- Stiffens the middle of a cross-shaped welded steel frame that carries a bench. Two run under it at right angles and cross at the centre.
- Datum: the frame's centre and its flat underside.
- Above lies a square steel plate, 600 mm wide and 8 mm thick. Steel arms 110 mm wide continue outward from the middle of each side, with the same underside.
- Bending at the centre, with the lower edge in tension: 750 N m when the frame stands on its four mounts. Lifted by two of four slings it is about 2,200 N m, shared with the bench and its steel ties above.
- Free room below: 200 mm deep, out to 850 mm from the centre.
- The frame is welded and coated as one piece.
- Four a year.

The arms only butt against the plate's edge, so something must carry their bending past that joint and through the middle. A bar on edge does it with little steel: 960 × 70 × 12 mm, S235, welded underneath. It reaches 180 mm under each arm.

Two such bars must cross at one level. Each has a slot 12.6 mm wide and half its depth, so they interlock as a half lap and one drawing serves both. The 0.6 mm of play lets them slide together before welding.

The lap is the weakest section. Unwelded, a keel slotted from below keeps only 35 mm of depth there. Together with a 100 mm strip of the plate above it has a section modulus of about 5,500 mm³, so 750 N m would give 136 MPa against a yield of 235. On two slings the keel and plate alone would see 400 MPa, 1.7 times the yield, and no share of the bench and ties is proven. So when the frame is welded, the four upright corners of the lap are welded too, over the full 70 mm and with a throat of 5 mm. That joins the cut halves again: the section modulus there rises to about 18,000 mm³ and the stress on two slings falls to 122 MPa, with up to 147 MPa in these welds. On the four mounts it is 42 MPa. What the bench and ties take is still to be tested. Slot and outline are laser-cut.

The model, in build123d:

```python
"""Cradle keel, drawn lying flat: y is up in the frame, and the origin is the bar's middle, 35 mm below the frame's underside.
The slot opens downward here; the second keel is turned over.
In the frame the four upright corners of the lap are welded over the full 70 mm, with a throat of 5."""

from build123d import *

PLATE = 12
KEEL = (960, 70)


def plate(length, width, thick, radius, centre=(0, 0), z=0, mode=Mode.ADD):
    with BuildSketch(Plane.XY.offset(z)) as sketch:
        with Locations(centre):
            RectangleRounded(length, width, radius)
    extrude(sketch.sketch, thick, mode=mode)


def block(x0, x1, y0, y1, z0, z1, mode=Mode.ADD):
    with Locations((x0, y0, z0)):
        Box(x1 - x0, y1 - y0, z1 - z0, align=Align.MIN, mode=mode)


with BuildPart() as part:
    plate(*KEEL, PLATE, 10, z=-PLATE / 2)
    block(-PLATE / 2 - 0.3, PLATE / 2 + 0.3, -KEEL[1] / 2, 0, -PLATE, PLATE, Mode.SUBTRACT)

result = part.part
```
